- The fixed ring of a cycloidal gear stage: it holds twelve roller pins and joins the motor side to the output casing.
- Datum: its middle plane and axis.
- Both neighbours have a flat face 18 from the middle, a 0.3 gasket, and a register Ø162 x 4.2 deep. Three bearings of one rotor depend on how well these line up.
- Six M10 studs pass through on Ø180, one at the top.
- Pins Ø9.98 x 43 on Ø140, the first at 0°; on each a roller Ø15 x 29.2, centred.
- The discs' lobes sweep out to 68.4 mm radius.
- Outside, a cradle leaves Ø210. A plate is held there by two 2 mm grooved pins, 5 long, at 61° and 81°, 1.5 behind the middle.
- Torque on the ring: 312 N·m; one pin may see 4.3 kN.
- 2,000 a year; must keep grease in and water out.

The ring must hold its pins at both ends and line up two neighbours. It is sand cast in iron and turned, 35.4 between faces and 204 outside.

A groove of Ø156 x 29.6 inside makes room for the rollers, with 0.4 of end play, and leaves a 6.9 mm collar at each end as a seat for the pins.

The seats are reamed in solid metal first, then the bore is opened to 138. That clears the lobes by 0.6. Since the bore's edge lies inside the pin circle, each seat's mouth is only 9.7 wide, and a 9.98 pin can't fall inwards.

Both spigots are 161.97 and ground in one holding, located from the pin seats, so pins and bearings share an axis within the 0.03 of play. The stud holes are 11 mm, with 6.5 mm of wall to the groove and to the outside.

The model, in FreeCAD:

```python
"""Ring housing."""

import math
import FreeCAD as App
import Part
from FreeCAD import Vector

RING_W = 35.4
LEAD = 0.5  # lead-in chamfers
SPIGOT_PLAY = 0.03  # off the large spigots, which keep the rotor's three bearings in line
CLEARANCE = {3: 3.4, 4: 4.5, 5: 5.5, 6: 6.6, 8: 9, 10: 11}
RATIO = 11
RING_PINS = RATIO + 1
PIN_CIRCLE_R = 70
RING_PIN_D = 10
RING_D = 204
SPIGOT_D = 162
SPIGOT_L = 4
RING_SPIGOT_R = (SPIGOT_D - SPIGOT_PLAY) / 2
RING_BORE, RING_GROOVE_D, RING_GROOVE_W = 138, 156, 29.6
STUDS = 6
STUD_CIRCLE_R = 90
STUD_D = 10
RATING_PLATE_AT, RATING_PLATE_Z = 71, -1.5
RIVET_D = 2
RIVET_L = 5
RIVET_SPAN = 20


def polar(radius, angles):
    return [(radius * math.cos(math.radians(a)), radius * math.sin(math.radians(a))) for a in angles]


def circle_of(count, start=0):
    return [start + 360 * k / count for k in range(count)]


def disc(radius, width, edge=0):
    """A disc about the axis, centred on z = 0, with its rims chamfered."""
    shape = Part.makeCylinder(radius, width, Vector(0, 0, -width / 2))
    if edge:
        shape = shape.makeChamfer(edge, [e for e in shape.Edges if isinstance(e.Curve, Part.Circle)])
    return shape


def from_front(points, z):
    return [App.Placement(Vector(*p, z), App.Rotation()) for p in points]


def radial(angle, radius, z):
    """A place on a cylinder about the axis, with its z outward and its y along the axis."""
    (x, y), (u, v) = polar(1, (angle, angle + 90))
    turn = App.Rotation(Vector(u, v, 0), Vector(0, 0, 1), Vector(x, y, 0), "ZXY")
    return App.Placement(Vector(radius * x, radius * y, z), turn)


def drilled(places, d, depth):
    """A hole down from each place, with the drill's point."""
    point = Part.makeCone(0, d / 2, 0.3 * d, Vector(0, 0, -depth - 0.3 * d))
    hole = Part.makeCylinder(d / 2, depth, Vector(0, 0, -depth)).fuse(point)
    return [hole.transformed(place.toMatrix()) for place in places]


def bored(places, d, depth):
    """A flat-bottomed hole down from each place."""
    hole = Part.makeCylinder(d / 2, depth, Vector(0, 0, -depth))
    return [hole.transformed(place.toMatrix()) for place in places]


STUD_SPOTS = polar(STUD_CIRCLE_R, circle_of(STUDS, 90))
RING_PIN_SPOTS = polar(PIN_CIRCLE_R, circle_of(RING_PINS))
RIVET_ANGLES = [RATING_PLATE_AT + side * RIVET_SPAN / 2 for side in (-1, 1)]

end = RING_W / 2 + SPIGOT_L
ring = disc(RING_D / 2, RING_W, LEAD).fuse(disc(RING_SPIGOT_R, 2 * end, LEAD)).removeSplitter()
ring = ring.cut(disc(RING_BORE / 2, 2 * end))
ring = ring.cut(disc(RING_GROOVE_D / 2, RING_GROOVE_W))  # room for the rollers

holes = bored(from_front(RING_PIN_SPOTS, end), RING_PIN_D, 2 * end)
holes += bored(from_front(STUD_SPOTS, end), CLEARANCE[STUD_D], 2 * end)
holes += drilled([radial(a, RING_D / 2, RATING_PLATE_Z) for a in RIVET_ANGLES], RIVET_D, RIVET_L + 1)
ring = ring.cut(holes).removeSplitter()

result = ring
Part.show(result)
```
